- Carries the circuit and every other piece of a small two-wheeled robot. 10,000 a year, indoors.
- Datum: midway between two upright motor shafts at y = ±25.6; x runs to the rear.
- Each drive slides in from the side. Its slots, 1.8 high with crush ribs, have their floors at x = ±14.2, from y = 20.2 to 33.4. Its back reaches in to y = 16.3 over x = ±6.6, and the motor widens that to ±8.6 at y = 20.2.
- Each drive has a barb, 4.8 wide, at x = -11.2, which catches at y = 10.45, and a key at x = 11 to 12.5 that reaches y = 17.6. A drive in the wrong side must stop short.
- Modules butt on at x = -24.7 (y = 0, ±19.5), x = 44 (y = ±19.5) and x = 55 (y = 0), each by three M2 bolts in the seam at 5 mm pitch, with pegs 3 mm inside.
- Battery bolts, M2: (-10, 4.7), (30, 0). Rear foot's 2.2 mm screws: (42.6, ±5.4).
- Soldered pins: motor contacts, 0.7 × 0.3, at x = ±3.4 and ±5.2, y = ±12.8; battery socket, 0.5 square, at (5.8, ±1); jack, 0.9 × 0.25, at x = 20.7 and 26.7, y = -20.9, -24.7 and -28.5; three for a servo, at 2.54 mm pitch along x about (34.2, 26.6).
- Battery seat's 1.1 mm pegs: (-17.75, -6), (33, 17.15).
- Bending between the drives: 600 N mm.

The piece must be circuit and frame at once, so it is a routed FR4 board, 1.6 mm thick. Between the drives it is 32.6 mm wide, but at x = -9.1 the two barb windows and a battery bolt's hole leave 24.1 mm of that. There 600 N mm gives 600 / (24.1 × 1.6² / 6) = 58 MPa, far below what FR4 bears.

Each notch is stepped. Its outer part has edges at x = ±14.3, which run in the drive's slots and have 0.4 mm lead-ins. Its inner part ends at y = 16.3, where the drive's back stops. The front shoulder lies at y = 19.6 and the rear one at 17.0. In the right notch the key clears the rear shoulder by 0.6 mm; in the wrong one it meets the front shoulder 2 mm early. A window beside each notch takes the barb with 0.15 mm of play.

At every port the edge lies 0.05 mm short of the seam and cuts the 2.2 mm bolt holes in half, so that one bolt head bears on both boards. A tongue at the rear carries the last port. Inside corners have the router's 0.6 mm radius.

The model, in CadQuery:

```python
"""Main board."""

import math
import cadquery as cq

LEFT, RIGHT = -1, 1
SIDES = (LEFT, RIGHT)
PCB_T = 1.6
ROUTER_R = 0.6
BOARD_HALF, BOARD_REAR_HALF, TAIL_HALF = 33, 28.2, 8.5
BOARD_CORNER_X = -18.6
SHOULDER_X, SHOULDER_RUN = {LEFT: 26, RIGHT: 18.6}, 2.6
FRONT_X, REAR_X, TAIL_X = -24.7, 44, 55
PORT_Y, PORT_PITCH, SEAM = 19.5, 5, 0.05
PORT_PINS = (-PORT_PITCH, 0, PORT_PITCH)
PORTS = [(FRONT_X, -PORT_Y), (FRONT_X, 0), (FRONT_X, PORT_Y), (REAR_X, -PORT_Y), (TAIL_X, 0), (REAR_X, PORT_Y)]
BOLT_HOLE = 2.2
PEG_X = 3
PEG_HOLE = 1.5
SCREW_HOLE = 2.4
MOTOR_Y = 25.6
TAG_X = 4.3
FACE_OUT = 7.8
FACE_IN = -5.4
SLOT_LEAD = 0.4
EDGE_X = 14.3
BACK_T = 1.5
LATCH_X = -11.2
LATCH_W = 4.8
LATCH_L = 10
LATCH_HEAD = 2.8
LATCH_HOOK = 0.25
LATCH_PLAY = 0.15
KEY_L = 2.6
NOTCH_HALF, NOTCH_Y = 9.3, MOTOR_Y - FACE_OUT - BACK_T
LEAF_W = 2.5
LEAF_Y = 12.8
PIN_W = 0.7
PIN_HOLE = 1.3
LEAF_PIN_HOLE = 0.9
SEAT_FRONT = -18.4
SEAT_WALL = 1.3
BOX_HALF = 17.8
SEAT_PEGS = [(SEAT_FRONT + SEAT_WALL / 2, -6), (33, BOX_HALF - SEAT_WALL / 2)]
BOX_BOLTS = [(-10, 4.7), (30, 0)]
SOCKET_X = 5.8
SOCKET_PITCH = 2
SOCKET_HOLE = 0.75
MODULE_HALF = 7.6
SKID_X = 45.4
SKID_EARS = [(-2.8, -5.4), (-2.8, 5.4)]
JACK_AT = (23.7, -24.7)
JACK = (5.8, 11.6, 4.8)
JACK_STRAPS = (-3.8, 0, 3.8)
STRAP_T = 0.25
SERVO_AT, SERVO_PITCH, SERVO_HOLE = (34.2, 26.6), 2.54, 1


def disc(diameter, places):
    return cq.Workplane("XY").pushPoints(places).circle(diameter / 2).extrude(PCB_T)


def routed(points):
    """A board of counterclockwise outline, with the router's radius in its inside corners."""
    inside = [b for a, b, c in zip(points[-1:] + points[:-1], points, points[1:] + points[:1])
              if (b[0] - a[0]) * (c[1] - b[1]) - (b[1] - a[1]) * (c[0] - b[0]) < -1e-6]
    return (
        cq.Workplane("XY").polyline(points).close().extrude(PCB_T)
        .edges("|Z")
        .filter(lambda e: any(math.dist((e.Center().x, e.Center().y), p) < 0.01 for p in inside))
        .fillet(ROUTER_R)
    )


def port_holes(x, y, inward):
    """Bolt places in the seam, and peg holes on the side that the board lies."""
    return [(x, y + dy) for dy in PORT_PINS], [(x + inward * PEG_X, y + dy) for dy in PORT_PINS]


def latch_window(side):
    catch = MOTOR_Y + FACE_IN - LATCH_L + LATCH_HOOK + LATCH_PLAY
    length = LATCH_HEAD + 0.8
    return (
        cq.Workplane("XY")
        .center(LATCH_X, side * (catch - length / 2))
        .rect(LATCH_W + 2 * 0.6, length)
        .extrude(PCB_T)
        .edges("|Z").fillet(ROUTER_R)
    )


def main_outline():
    def flank(side):
        front = MOTOR_Y + FACE_IN - ROUTER_R
        rear = front - KEY_L  # only the rear shoulder has room for a drive's key
        points = [(FRONT_X + SEAM, PORT_Y + MODULE_HALF + 0.5), (BOARD_CORNER_X, BOARD_HALF),
                  (-EDGE_X - SLOT_LEAD, BOARD_HALF), (-EDGE_X, BOARD_HALF - SLOT_LEAD), (-EDGE_X, front), (-NOTCH_HALF, front), (-NOTCH_HALF, NOTCH_Y),
                  (NOTCH_HALF, NOTCH_Y), (NOTCH_HALF, rear), (EDGE_X, rear), (EDGE_X, BOARD_HALF - SLOT_LEAD), (EDGE_X + SLOT_LEAD, BOARD_HALF),
                  (SHOULDER_X[side], BOARD_HALF), (SHOULDER_X[side] + SHOULDER_RUN, BOARD_REAR_HALF),
                  (REAR_X - SEAM, BOARD_REAR_HALF), (REAR_X - SEAM, TAIL_HALF + 1), (TAIL_X - SEAM, TAIL_HALF)]
        return [(x, side * y) for x, y in points]

    return flank(LEFT) + flank(RIGHT)[::-1]


LEAVES = [(x, side * LEAF_Y) for side in SIDES for x in (-TAG_X, TAG_X)]
LEAF_PINS = [(x + k * (LEAF_W - PIN_W) / 2, y) for x, y in LEAVES for k in SIDES]
SOCKET_PINS = [(SOCKET_X, side * SOCKET_PITCH / 2) for side in SIDES]
JACK_PINS = [(JACK_AT[0] + side * (JACK[0] + STRAP_T) / 2, JACK_AT[1] + y) for y in JACK_STRAPS for side in SIDES]
SERVO_PINS = [(SERVO_AT[0] + k * SERVO_PITCH, SERVO_AT[1]) for k in (-1, 0, 1)]
SCREW_PLACES = BOX_BOLTS + [(SKID_X + x, y) for x, y in SKID_EARS]

board = routed(main_outline())
for side in SIDES:
    board = board.cut(latch_window(side))

bolts = [p for x, y in PORTS for p in port_holes(x, y, 0)[0]]
pegs = [p for x, y in PORTS for p in port_holes(x, y, 1 if x < 0 else -1)[1]]
for diameter, places in ((BOLT_HOLE, bolts), (PEG_HOLE, pegs), (PIN_HOLE, JACK_PINS + SEAT_PEGS), (LEAF_PIN_HOLE, LEAF_PINS),
                         (SOCKET_HOLE, SOCKET_PINS), (SERVO_HOLE, SERVO_PINS), (SCREW_HOLE, SCREW_PLACES)):
    board = board.cut(disc(diameter, places))

result = board
```
